- Upright side plate of an overhead-rail carriage. Positions are (along, up) in mm, from the carriage's middle and lowest face.
- Two wheel housings: 35.95 pilots at (±100, 376), four M4 on 45 circles, on the diagonals.
- Four 15 mm square cross bars, M6, at (±130, 165) and (±130, 300.5). Their 13.95 square tenons, corners R3.5, end 2 mm inside the plate.
- 42 mm motor at (0, 278), adjustable ±4; M5 at (±36, 258 and 298).
- Roller guides, 26 wide, pass through at ±128, heights 324 to 350; M5 at (±121 and ±135, 316.5).
- M8 studs (±52, 330.2); M6 pivot (-20, 358); M5 at (27.5, 395 and 413) and (±9, 323.5).
- M4 posts (±153.5, 353 and 381); M3 at (-127.6 and -46.4, 205); a 35 mm grommet (-87, 268).
- Room: height 157.5 to 420.5, where a hood rests; ±150 below 322, ±170 above.
- Worst load: 740 N up on each wheel, 24.5 inboard.
- Damp air; 60 a year.

Nearly everything that must stay in line bolts to this plate, so it is one flat piece: 6 mm 6061-T6, laser-cut, then machined only where position matters.

- **Thickness.** Two wheels bring 2 x 740 N x 27.5 mm = 41 N m to the plate's mid-plane. At the stud holes 216 mm of width is left, without the ears' overhang, which ends just below and carries little, so the stress is 41,000 / (216 x 6) = 32 MPa. Strength would allow thinner sheet, but 6 mm gives the M6 pivot three and a half turns of thread beyond its neck and leaves 4 mm under the mortises.
- **Bored seats.** The housing holes are bored to 36 mm, with a 0.4 mm lead-in on the outer side.
- **Mortises.** Four 14 mm square pockets, 2 mm deep, locate the cross bars and stop them turning. The lower two run out at the plate's foot, 158 mm up, so they hold their tenons on three sides, and the M6 screws' grip keeps those bars from sliding down. The feather edges left at their lower corners are filed off.
- **Openings.** The motor's slot is 44 mm wide and 8 mm longer than that, for belt adjustment. The guide windows are 32 x 29 mm, 3 mm clear each side.
- **Outline.** Wide ears above 322 mm reach the end posts. The foot has a shallow arch, and there is a 72 x 56 mm window low down.

Powder coat protects it, with the bored seats, mortises and threads masked: 0.06 mm of coat a side would already close the mortises' 0.05 mm of play.

The model, in CadQuery:

```python
"""Drive plate."""

import math
import cadquery as cq

RAIL_Z = 340
FLANGE_T = 6
TREAD_Z = RAIL_Z + FLANGE_T
SKIN, GAP = 1.5, 0.3
SEAM_Z, UNDER_Z = 322, 154
HOOD_TOP = 422
CAP_EDGE = 12
CAP_FIX_Z = (339, 395)
TUB_T = 2
FLOOR_Z = UNDER_Z + SKIN
FLOOR_TOP = FLOOR_Z + TUB_T
PLATE_Y, PLATE_T = 42, 6
PLATE_X, EAR_X, PLATE_ARCH = 148, 168, (230, 6)
BAR = 15  # square stock of tie bars, cap posts and pivot blocks
TIE_X, TIE_Z = 130, (FLOOR_TOP + BAR / 2, 300.5)
MORTISE = 14
MORTISE_R = 3.5
MORTISE_DEEP = 2
LOW_WINDOW, LOW_WINDOW_Z = (72, 56), 206
CABLE_HOLE = 35
CABLE_HOLE_AT = (87, 268)
POLE_PITCH = 5.08
SOCKET_DEEP = 18
SOCKET_FLANGE = 5
POLES = {"Panel": 14, "Dock end": 12, "Far end": 10}
PANEL_SOCKET_AT, END_SOCKET_AT = (-87, 196), (128, 246)
POST_X = 153.5
POST_Z = sum(CAP_FIX_Z) / 2
POST_SCREW_Z = (POST_Z - 14, POST_Z + 14)
WHEEL_X = 100
WHEEL_D = 60
WHEEL_Z = TREAD_Z + WHEEL_D / 2
HOUSING_BORE = 36
HOUSING_PCD = 45
PULLEY_TEETH = 24
BELT_PITCH = 5
BELT_TEETH = 120
BELT_SLANT = ((BELT_TEETH - PULLEY_TEETH) * BELT_PITCH - 2 * WHEEL_X) / 2
MOTOR_Z = WHEEL_Z - math.sqrt(BELT_SLANT**2 - WHEEL_X**2)
MOTOR_D = 42
MOTOR_ADJUST = 4
MOTOR_SLOTS = [(x, z) for x in (-36, 36) for z in (-20, 20)]
JACK_Z = 323.5
GUIDE_X = 128
GUIDE_SCREW_Z = 316.5
GUIDE_SCREW_X = 7
GUIDE_WINDOW, GUIDE_WINDOW_Z = (32, 29), 337.5
PIVOT_SCREW_X = 9
LIFT_X = 52
LIFT_GAP = 0.3
LIFT_D = 19
LIFT_Z = RAIL_Z - LIFT_GAP - LIFT_D / 2
PRESS_PIVOT = (-20, 358)
PRESS_ARM = 46
PRESS_W = 14
PRESS_PIN = 50
PRESS_LIFT = 3
PRESS_SPRING = dict(wire=1.2, outer=9.8, active_coils=14, free_length=51, fitted_length=PRESS_PIN - PRESS_W - PRESS_LIFT)
PRESS_SEAT = (PRESS_PIVOT[0] + PRESS_W / 2 + PRESS_SPRING["fitted_length"], BAR / 2 - PLATE_Y, PRESS_PIVOT[1] + PRESS_ARM)
CLEAR = {3: 3.4, 4: 4.5, 5: 5.5, 6: 6.6, 8: 8.2}
LEAD_IN = 0.4


def ring_of(diameter, count=4, start=45):
    return [(diameter / 2 * math.cos(a), diameter / 2 * math.sin(a)) for a in (math.radians(start + 360 * k / count) for k in range(count))]


def both_ends(*points):
    return [(s * x, z) for s in (-1, 1) for x, z in points]


AXLES = both_ends((WHEEL_X, WHEEL_Z))
HOUSING_SCREWS = [(x + u, z + v) for x, z in AXLES for u, v in ring_of(HOUSING_PCD)]
TIE_ENDS = both_ends(*[(TIE_X, z) for z in TIE_Z])
POST_SCREWS = both_ends(*[(POST_X, z) for z in POST_SCREW_Z])
MOTOR_SCREWS = [(x, MOTOR_Z + z) for x, z in MOTOR_SLOTS]
GUIDE_SCREWS = both_ends(*[(GUIDE_X + s * GUIDE_SCREW_X, GUIDE_SCREW_Z) for s in (-1, 1)])
STUDS = both_ends((LIFT_X, LIFT_Z))
JACK_SCREWS = both_ends((PIVOT_SCREW_X, JACK_Z))
PRESS_SCREWS = [(PRESS_SEAT[0] + BAR / 2, PRESS_SEAT[2] + s * PIVOT_SCREW_X) for s in (-1, 1)]
SOCKET_SEATS = {
    "Panel": cq.Location((*PANEL_SOCKET_AT, 0), (0, 0, 1), 180),
    "Dock end": cq.Location((-END_SOCKET_AT[0], END_SOCKET_AT[1], 0), (0, 0, 1), 90),
    "Far end": cq.Location((*END_SOCKET_AT, 0), (0, 0, 1), -90),
}


def socket_ears(name):
    return both_ends((POLES[name] * POLE_PITCH / 2 + SOCKET_FLANGE, -SOCKET_DEEP / 2))


def socket_screws(*names):
    return [(SOCKET_SEATS[name] * cq.Location((x, y, 0))).toTuple()[0][:2] for name in names for x, y in socket_ears(name)]


DRIVE_THREADS = {3: socket_screws("Panel"), 5: MOTOR_SCREWS + GUIDE_SCREWS + JACK_SCREWS + PRESS_SCREWS, 6: [PRESS_PIVOT]}


def rounded_blocks(width, height, radius, depth, places):
    return cq.Workplane("XY").pushPoints(places).rect(width, height).extrude(depth).edges("|Z").fillet(radius)


def side_plate(*hole_sets):
    """A side plate lying flat, with y for height; each set is (diameter, places)."""
    foot = FLOOR_TOP + 0.5
    ears = (
        cq.Workplane("XY")
        .moveTo(0, SEAM_Z + GAP)
        .rect(2 * EAR_X, HOOD_TOP - SKIN - SEAM_Z - GAP, centered=(True, False))
        .extrude(PLATE_T)
    )
    plate = (
        cq.Workplane("XY")
        .moveTo(0, foot)
        .rect(2 * PLATE_X, SEAM_Z + GAP - foot, centered=(True, False))
        .extrude(PLATE_T)
        .cut(rounded_blocks(PLATE_ARCH[0], 2 * PLATE_ARCH[1], 4, PLATE_T, [(0, foot)]))
        .union(ears)
        .edges("|Z and >Y")
        .fillet(CAP_EDGE)
        .edges("|Z and <Y")
        .fillet(1.5)
        .cut(rounded_blocks(*LOW_WINDOW, 8, PLATE_T, [(0, LOW_WINDOW_Z)]))
        .cut(rounded_blocks(*GUIDE_WINDOW, 3, PLATE_T, both_ends((GUIDE_X, GUIDE_WINDOW_Z))))
        .cut(rounded_blocks(MORTISE, MORTISE, MORTISE_R, MORTISE_DEEP, TIE_ENDS))
        .faces(">Z")
        .workplane(origin=(0, 0, 0))
        .pushPoints([(0, MOTOR_Z)])
        .slot2D(2 * MOTOR_ADJUST + MOTOR_D + 2, MOTOR_D + 2, 90)
        .cutThruAll()
        .pushPoints(both_ends(CABLE_HOLE_AT))
        .hole(CABLE_HOLE)
        .pushPoints(AXLES)
        .cskHole(HOUSING_BORE, HOUSING_BORE + 2 * LEAD_IN, 90, depth=PLATE_T)
    )
    for diameter, places in ((4, HOUSING_SCREWS), (CLEAR[6], TIE_ENDS), (CLEAR[4], POST_SCREWS), (CLEAR[8], STUDS), *hole_sets):
        plate = plate.pushPoints(places).hole(diameter)
    return plate


result = side_plate(*DRIVE_THREADS.items())
```
